This panel joins a camera drone's hull to its detachable left outer wing; we need 60 a year. From the nose at ground level (x right, y forward, z up, mm), its aerofoil runs from x -88 (y -204 to -460, 30 thick) to x -318 (y -228 to -460, 26 thick). Carbon tubes cross it: 16 diameter at y -280, z 197.5, and 10 at y -386, z 195.5.

At x -300, z 181 it holds a 10 square boom back to y -275, rolled 4° outward, and a 12 square spigot from y -420 aft. Each carries a 26 N rotor, at y -17 and -645, whose wires run inside it to controllers in this panel. The hull's harness comes in through the root at y -335, z 198. The outer wing adds 57 N at x -560, latches behind x -314.5 at y -300, and plugs in (10 × 5) at y -322, z 198. A 78 × 68 controller plate seats at x -238, y -335, z 186. A 4 mm pitot hose must draw out through the nose at x -137, z 194.

The carbon tubes can carry the bending, so the panel holds the shape and feeds the boom loads into them. I sinter it in PA12, because sleeves, ribs and boom sockets then come in one piece with the skin.

The skin is 0.9 mm, with 1 mm ribs at 150 and 192 mm from the centreline. The tube bores are 0.3 mm over size for glue, injected through 2 mm ports at those ribs. At the boom line, collars round both tubes and a web along the boom take the rotors' lift into the carbon. The boom and spigot sockets are webbed to the upper skin, with a 7.8 mm square wire passage between them.

A thickened frame with four screw posts surrounds the controller bay. The latch pocket leaves a solid ledge at x -314.5 as the catch. A 6 mm hole in the nose lets the 4 mm hose come out.

CAD program (FreeCAD, mm):

```python
"""Left inner wing."""

import math
import FreeCAD as App
import Part
from FreeCAD import Vector

SIDES = (-1, 1)  # left, right
BOND = 0.15  # glue line
PILOT = 1.7


def corners_of(a, b):
    return [(i * a / 2, j * b / 2) for i in SIDES for j in SIDES]


SKIN = 0.9
TRAILING_EDGE = 1.0  # blunt
ROOT_X, JOINT_X = 88, 318  # bonded joints at root and tip
WING_ROWS = [  # x, leading edge y and z, trailing edge y and z, thickness, camber
    (ROOT_X, -204, 192, -460, 185, 30, 11),
    (JOINT_X, -228, 193, -460, 187, 26, 9),
]
BOOM_X = 300
BOOM_Z = 181
BOOM = 10
FAIRING_END = -465
FAIRING_ROWS = [  # y, half width, bottom, widest line, top, fullness above, fullness below
    (-207, 8, 182, 187, 191, 3, 3),
    (-212, 11, 180, 187, 194, 3, 3),
    (-222, 14, 178, 187, 196, 3, 3.5),
    (-240, 14.5, 174, 186, 198, 3, 4),
    (-270, 14.5, 172, 185, 198, 3, 4),
    (-335, 14.5, 172, 185, 200, 5, 4),
    (-368, 16, 172, 186, 209, 7, 4),
    (-410, 16, 172, 187, 209, 7, 4),
    (-445, 16, 172, 187, 208, 6, 4),
    (-459, 15, 172, 186, 204, 5, 4),
    (FAIRING_END, 12, 173, 185, 198, 4, 4),
]
FRAME_YS = (-165, -280, -386)
TIE_Y = -335
TIE_Z = 193
MAIN_SPAR, REAR_SPAR = (FRAME_YS[1], 197.5, 16), (FRAME_YS[2], 195.5, 10)  # y, z, diameter
SPARS = (MAIN_SPAR, REAR_SPAR)
GLUE_PORT = 2
INNER_RIBS = (150, 192)
SPAR_SCREW_XS = (BOOM_X, 341)  # they hold the tubes, plugged together, while the bond cures
LATCH_X = (307, 338)
LATCH_Y = -300
LATCH_WIDTH = 18
LATCH_FLOOR = 206.5
CATCH = (314.5, 209)
WING_PLUG = (-322, 198, 10, 5)  # y, z, width, height
PITOT_X = -137
PITOT_Z = 194
PITOT_TIP = -191.5
CANT = 4
FRONT_BOOM = (5, -275)
BAY_X, BAY_Y, BAY_Z, BAY, COOLING_PLATE, COOLING_SCREWS = 238, -335, 186, (64, 54), (78, 68, 1), corners_of(70, 60)
SPIGOT = 12
SPIGOT_WALL = 1
SPIGOT_Y = (-420, -488)
X, Y, Z = Vector(1, 0, 0), Vector(0, 1, 0), Vector(0, 0, 1)
FAR = 1100
ALL = (-FAR, FAR)


def block(xs, ys, zs):
    """A box between two values on each axis."""
    return Part.makeBox(*(abs(b - a) for a, b in (xs, ys, zs)), Vector(min(xs), min(ys), min(zs)))


def rod(d, start, way, length):
    return Part.makeCylinder(d / 2, length, Vector(*start), way)


def about(middle, size):
    return middle - size / 2, middle + size / 2


def slab(axis, span, us, vs, radius):
    """A box whose edges along axis are rounded."""
    k = "xyz".index(axis)
    across = (us, vs)
    box = block(*across[:k], span, *across[k:])
    if not radius:
        return box
    edges = [e for e in box.Edges if abs((e.Vertexes[1].Point - e.Vertexes[0].Point)[k]) > 1e-6]
    return box.makeFillet(radius, edges)


def running(steps):
    """Running totals, from 0."""
    run = [0]
    for step in steps:
        run.append(run[-1] + step)
    return run


def faired(rows, count, sizes):
    """Rows at even steps on curves that pass through the given ones without overshoot; the first columns are sizes."""
    steps = [math.hypot(b[0] - a[0], max(abs(v - u) for u, v in zip(a[1:sizes], b[1:sizes]))) for a, b in zip(rows, rows[1:])]
    rates = [[(v - u) / h for u, v in zip(a, b)] for a, b, h in zip(rows, rows[1:], steps)]
    slopes = [rates[0], *([2 * p * q / (p + q) if p * q > 0 else 0 for p, q in zip(a, b)] for a, b in zip(rates, rates[1:])), rates[-1]]
    run, out = running(steps), []
    for i in range(count):
        s = run[-1] * i / (count - 1)
        k = min(sum(v <= s for v in run) - 1, len(steps) - 1)
        t, h = (s - run[k]) / steps[k], steps[k]
        out.append([(1 + 2 * t) * (1 - t) ** 2 * a + t * (1 - t) ** 2 * h * p + t * t * (3 - 2 * t) * b + t * t * (t - 1) * h * q
                    for a, b, p, q in zip(rows[k], rows[k + 1], slopes[k], slopes[k + 1])])
    return out


def oval(y, half, bottom, mid, top, above, below, points=7):
    """Points round a superelliptic section, from the keel up the right side and down the left."""
    side = []
    for high, power in ((bottom - mid, below), (top - mid, above)):
        turns = [k * math.pi / 400 for k in range(201)]
        reach = [(math.cos(t) ** power + math.sin(t) ** power) ** (-1 / power) for t in turns]
        fine = [Vector(half * r * math.cos(t), y, mid + high * r * math.sin(t)) for r, t in zip(reach, turns)][::1 if high > 0 else -1]
        run = running((b - a).Length for a, b in zip(fine, fine[1:]))
        for k in range(points):
            s = run[-1] * k / points
            i = sum(v <= s for v in run) - 1
            side.append(fine[i] + (fine[i + 1] - fine[i]) * ((s - run[i]) / (run[i + 1] - run[i])))
    return [*side, Vector(0, y, top), *(Vector(-p.x, p.y, p.z) for p in side[:0:-1])]


def spline(points, periodic=False):
    curve = Part.BSplineCurve()
    count = len(points) + (1 if periodic else 0)
    curve.interpolate(Points=points, PeriodicFlag=periodic, Parameters=[float(i) for i in range(count)])
    return curve.toShape()


def loft(wires):
    return Part.makeLoft(wires, True, False, False, 8)


def streamlined(rows, count, wall=0):
    """A body along y. With wall: the room inside it."""
    rings = [oval(*row) for row in faired(rows, count, 5)]
    if wall:
        def inward(k, i):
            along = rings[min(k + 1, count - 1)][i] - rings[max(k - 1, 0)][i]
            around = rings[k][(i + 1) % len(rings[k])] - rings[k][i - 1]
            return around.cross(along).normalize() * -wall
        rings = [[p + inward(k, i) for i, p in enumerate(ring)] for k, ring in enumerate(rings)]
        rings[0] = [Vector(p.x, rows[0][0] - wall, p.z) for p in rings[0]]
        rings[-1] = [Vector(p.x, rows[-1][0] + wall, p.z) for p in rings[-1]]
    return loft([Part.Wire([spline(ring, True)]) for ring in rings])


def fairing(wall=0):
    return streamlined(FAIRING_ROWS, 36, wall).translated(X * BOOM_X)


def wing_section(x, nose_y, nose_z, tail_y, tail_z, thick, camber, wall=0):
    """A NACA four-digit section from nose to tail. With wall: the room inside it."""
    chord = nose_y - tail_y

    def half(s):
        return 5 * thick * (0.2969 * s ** 0.5 - 0.126 * s - 0.3516 * s ** 2 + 0.2843 * s ** 3 - 0.1036 * s ** 4) + s * TRAILING_EDGE / 2

    def skin(u):
        s = min(u * u, 1)
        arch = 1 - ((s - 0.4) / (0.4 if s < 0.4 else 0.6)) ** 2
        return Vector(x, nose_y - s * chord, nose_z + s * (tail_z - nose_z) + camber * arch + math.copysign(half(s), u))

    last = max(k / 1000 for k in range(300, 986) if half(k / 1000) > wall + 0.6) ** 0.5 if wall else 1
    points = []
    for k in range(-14, 15):
        u = last * k / 14
        way = (skin(u + 0.001) - skin(u - 0.001)).normalize()
        points.append(skin(u) + Vector(0, -way.z, way.y) * wall)
    return Part.Wire([spline(points), Part.LineSegment(points[-1], points[0]).toShape()])


def wing(wall=0):
    """The right wing between its two rows."""
    return loft([wing_section(*row, wall) for row in WING_ROWS])


def root_ways(xs):
    """Openings in the root ribs for the harness and the pitot hose."""
    return slab("x", xs, about(TIE_Y, 50), (TIE_Z, TIE_Z + 13), 5), rod(12, (xs[0], -250, 199), X, xs[1] - xs[0])


def rib(at, posts):
    """A 1 mm rib with a 2.5 mm rim, and a post (y, width) round each spar."""
    root, tip = WING_ROWS
    t = (at - root[0]) / (tip[0] - root[0])
    section = wing_section(*(a + t * (b - a) for a, b in zip(root, tip)), SKIN)
    window = Part.Face(section).extrude(X * 3).translated(X * -1)
    window = window.translated(Z * 2.5).common(window.translated(Z * -2.5))
    window = window.cut([block(ALL, about(*post), ALL) for post in posts])
    return block((at, at + 1), ALL, ALL).cut(window.Solids)


def wing_ribs(xs):
    """Ribs, each with a collar round both spars."""
    return [solid for x in xs for solid in (rib(x, [(y, d + 8) for y, _, d in SPARS]),
                                            *(block((x - 2, x + 3), about(y, d + 3), ALL) for y, _, d in SPARS))]


def spar_bores(xs):
    return [rod(d + 2 * BOND, (xs[0], y, z), X, xs[1] - xs[0]) for y, z, d in SPARS]


def glue_ports(xs):
    """Adhesive is injected into each collar from below, once the spars are in"""
    return [rod(GLUE_PORT, (x + 0.5, y, z), Z * -1, 20) for x in xs for y, z, _ in SPARS]


def spar_screw_seats(x):
    """Where the set screws bear on the spars."""
    return [Vector(x, y, z + d / 2) for y, z, d in SPARS]


def latch_pocket(grow):
    zs = (LATCH_FLOOR - grow, 230)
    pocket = block((LATCH_X[0] + 5, LATCH_X[1] + BOND + grow), about(LATCH_Y, LATCH_WIDTH + 0.6 + 2 * grow), zs)
    end = rod(21 + 2 * grow, (LATCH_X[0] + 4, LATCH_Y, zs[0]), Z, 25).cut(block((LATCH_X[0] + 7.5, FAR), ALL, ALL))
    return pocket.fuse(end).removeSplitter()


def square_bar(size, ys, radius):
    return slab("y", ys, about(0, size), about(0, size), radius)


def inner_wing():
    plug_y, plug_z, plug_w, plug_h = WING_PLUG

    room = wing(SKIN).fuse(fairing(1.2).common(block(ALL, (-236, -458), ALL)))
    room = room.cut([block((0, ROOT_X + 1.2), ALL, ALL), block((JOINT_X - 1.2, FAR), ALL, ALL), *wing_ribs(INNER_RIBS)])
    room = room.cut([block(xs, about(y, d + 3), (188, FAR)) for y, _, d in SPARS for xs in ((0, ROOT_X + 6), (279, 284), (JOINT_X - 8, FAR))])
    for size, ys in ((BOOM + 0.6, (0, FRONT_BOOM[1] - 1)), (SPIGOT + 0.6, (SPIGOT_Y[0] + 1, -FAR))):  # boom sockets, webbed to the upper skin
        room = room.cut([block(about(BOOM_X, size + 3), ys, (0, BOOM_Z + size / 2 + 1.5)), block(about(BOOM_X, 1.6), ys, ALL)])
    room = room.cut([block(about(BOOM_X, 8), about(y, d + 4), (186.5, FAR)) for y, _, d in SPARS])  # collars and a web lead the booms' loads into the joiners
    room = room.cut(block(about(BOOM_X, 1.6), (REAR_SPAR[0], SPIGOT_Y[0]), (186.5, FAR)))
    room = room.cut([latch_pocket(1), block((JOINT_X - 8, FAR), about(plug_y, plug_w + 3), about(plug_z, plug_h + 3))])
    room = room.cut([rod(6.4, p - Z, Z, 20) for p in spar_screw_seats(SPAR_SCREW_XS[0])])

    part = wing().fuse(fairing())
    part = part.cut([*room.Solids, *spar_bores((0, FAR)), *root_ways((ROOT_X - 1, ROOT_X + 2))])
    part = part.cut(glue_ports(INNER_RIBS))
    boom_place = Vector(BOOM_X, 0, BOOM_Z)
    bush = square_bar(SPIGOT - 2 * SPIGOT_WALL - 0.4, (SPIGOT_Y[0], SPIGOT_Y[0] - 4), 1)  # keeps the wires off the spigot's edge
    wire_way = square_bar(7.8, (FRONT_BOOM[1] + 1, SPIGOT_Y[0] - 5), 1.5)
    part = part.cut(square_bar(BOOM + 2 * BOND, (0, FRONT_BOOM[1]), 0.8).rotated(Vector(0, 0, 0), Y, CANT).translated(boom_place))
    spigot_way = square_bar(SPIGOT + 2 * BOND, (SPIGOT_Y[0], -FAR), 0).cut(bush)
    part = part.cut([solid.translated(boom_place) for solid in (spigot_way, wire_way)])
    part = part.cut(latch_pocket(0).cut(block((CATCH[0], FAR), ALL, (0, CATCH[1]))))  # leaves the catch
    part = part.cut(block((JOINT_X - 9, FAR), about(plug_y, plug_w + 2 * BOND), about(plug_z, plug_h + 2 * BOND)))
    part = part.cut([rod(3, p - Z, Z, 20) for p in spar_screw_seats(SPAR_SCREW_XS[0])])
    # bay of the two lift controllers
    part = part.fuse(slab("z", (BAY_Z, BAY_Z + 2), about(BAY_X, COOLING_PLATE[0] + 3), about(BAY_Y, COOLING_PLATE[1] + 3), 5))
    part = part.fuse([rod(5.4, (BAY_X + x, BAY_Y + y, BAY_Z), Z, 7) for x, y in COOLING_SCREWS])
    part = part.cut(slab("z", (170, BAY_Z), about(BAY_X, COOLING_PLATE[0] + 0.6), about(BAY_Y, COOLING_PLATE[1] + 0.6), 4))
    return part.cut([slab("z", (170, BAY_Z + 4), about(BAY_X, BAY[0]), about(BAY_Y, BAY[1]), 4),
                     *(rod(PILOT, (BAY_X + x, BAY_Y + y, BAY_Z), Z, 7) for x, y in COOLING_SCREWS)])


part = inner_wing().mirror(Vector(0, 0, 0), X)
part = part.cut(rod(6, (PITOT_X, PITOT_TIP, PITOT_Z), Y * -1, 25))  # the hose is drawn out here to go on the pitot tube

result = part
Part.show(result)
```
